When the owner opens a robot vacuum's bin, its filters must stay in the lid. Design the removable grid that keeps them there.

It lies on the flat face of a filter tray, over a well of 104.6 x 56.6 mm. The stack in the well, a pleated cartridge under soft foam and mesh, is 1.8 mm too high until its foam is pressed down. Datum: the well's centre and the tray's face.

Two springy hooks stand on the tray at the middle of the short sides, each 10 wide. Their outer faces are at ±56.6 and their inner faces at ±55.3. Barbs point outward by 0.7, with undersides 7.05 above the face. The owner pinches the hooks inward to free the grid.

All the air passes through it, with hair and dust. Suction pulls the filters away from the grid. With the fan off it need only carry their weight, under 0.5 N; it need not press the foam fully down. One per cleaner, 100,000 a year.

The load is tiny and the air matters, so I make a thin open grid: ABS, 1.6 mm thick, 108 x 60 mm. It overlaps the well by about 1.7 mm on every side.

Eight windows of 23 x 24 mm leave ribs 2 mm wide. They open 4,400 mm², about three quarters of the filter's face, and their rounded corners hold less hair. The grid is limp: spread along the 113 mm between the hooks, 0.9 N bows it by the stack's whole 1.8 mm. It retains the filters but hardly clamps them, so suction must seat the cartridge.

Ears at both short sides have slots for the hooks. The barbs sit 7 mm up, so upright keepers 14 mm long rise from the ears to meet them with 0.05 mm to spare. Each barb overlaps its keeper by 0.54 mm, since the keeper's draft takes 0.06 mm at its top.

Slots, windows and keepers all draw one way, so the mould is two plates with an edge gate.

The model, in CadQuery:

```python
"""Filter frame. A grid that keeps the filters in the open lid; it comes off when the tray's two hooks are pinched.

The origin is the robot's: the well's centre lies at x = 0, y = -100, and the tray's face at z = 39, with the grid on its +z side."""

import cadquery as cq

DRAFT = 0.6
BIN_RIM = 39
BIN_TRAY_T = 1.6
FILTER = (-52, -128, 52, -72)
SNAP_X, SNAP_Y, SNAP_W, SNAP_Z = 56.6, (FILTER[1] + FILTER[3]) / 2, 10, 46  # the tray's hooks: outer face, middle and width; then the top of the keepers

(x0, y0, x1, y1), under = FILTER, BIN_RIM + BIN_TRAY_T
pitch = (x1 - x0 - 4) / 4, (y1 - y0 - 4) / 2

base = cq.Workplane("XY", origin=(0, SNAP_Y, BIN_RIM))

plate = base.rect(x1 - x0 + 4, y1 - y0 + 4).extrude(BIN_TRAY_T).edges("|Z").fillet(4)
tabs = base.rect(2 * (SNAP_X + 2.6), 2 * SNAP_W).extrude(BIN_TRAY_T).edges("|Z").fillet(2)
windows = (
    base.rarray(pitch[0], pitch[1], 4, 2)
    .rect(pitch[0] - 2, pitch[1] - 2)
    .extrude(BIN_TRAY_T)
    .edges("|Z")
    .fillet(2)
)
slots = (
    base.pushPoints([(SNAP_X - 1.25, 0), (-SNAP_X + 1.25, 0)])
    .rect(2.7, SNAP_W + 0.4)
    .extrude(BIN_TRAY_T)
)
keepers = (
    cq.Workplane("XY", origin=(0, SNAP_Y, under))
    .pushPoints([(SNAP_X + 0.9, 0), (-SNAP_X - 0.9, 0)])
    .rect(1.6, SNAP_W + 4)
    .extrude(SNAP_Z - under, taper=DRAFT)
)

result = plate.union(tabs).cut(windows).cut(slots).union(keepers)
```
